- Gives an M6 screw something to hold in, at six places on a cargo carrier's steel frame.
- Four places: beside a vertical tube wall. Datum: the wall. The screw stands upright 24 mm from it and clamps a round foot 26 mm across.
- Two places: flat against the underside of a 25 mm wide tube, the screw entering from below about 4 mm off the tube's centre line. It clamps a bracket 26 mm wide.
- The screw's end reaches 7 mm past the clamped face, and must not touch the tube.
- Load: about 50 N, with shaking.
- Wet and muddy; 180 a year.

One shape can serve both places if it is a plain tongue with an off-centre thread. It is laser cut from 8 mm S235, so that it welds to the frame, and it is tapped before welding, while a tap can still run right through.

Thickness follows from the screw, since 50 N is nothing to this section. The screw reaches 7 mm in, so 8 mm gives it full engagement and still keeps its end off the tube above.

The tongue is 40 × 26 mm. The hole lies 24 mm from the square end, which butts against the wall, and 16 mm from the free end. A 26 mm foot therefore rests on metal all round. The two free corners are rounded to 6 mm.

CAD program (build123d, mm):

```python
"""Tapped tab. The origin is on the thread's axis, in the lower face, with z up; the square end, which meets the wall, is at x = -24."""

from build123d import *

CUT = Mode.SUBTRACT
THICK = 8
TAB_L, TAB_W, TAB_HOLE = 40, 26, 24


def span(xs, ys, radius=0, mode=Mode.ADD):
    """A rectangle between two pairs of limits in the open sketch."""
    with Locations((sum(xs) / 2, sum(ys) / 2)):
        if radius:
            RectangleRounded(xs[1] - xs[0], ys[1] - ys[0], radius, mode=mode)
        else:
            Rectangle(xs[1] - xs[0], ys[1] - ys[0], mode=mode)


with BuildPart() as tab:
    with BuildSketch() as outline:
        span((-TAB_HOLE, TAB_L - TAB_HOLE), (-TAB_W / 2, TAB_W / 2))
        fillet(outline.vertices().group_by(Axis.X)[-1], 6)
        Circle(6 / 2, mode=CUT)
    extrude(amount=THICK)

result = tab.part
```
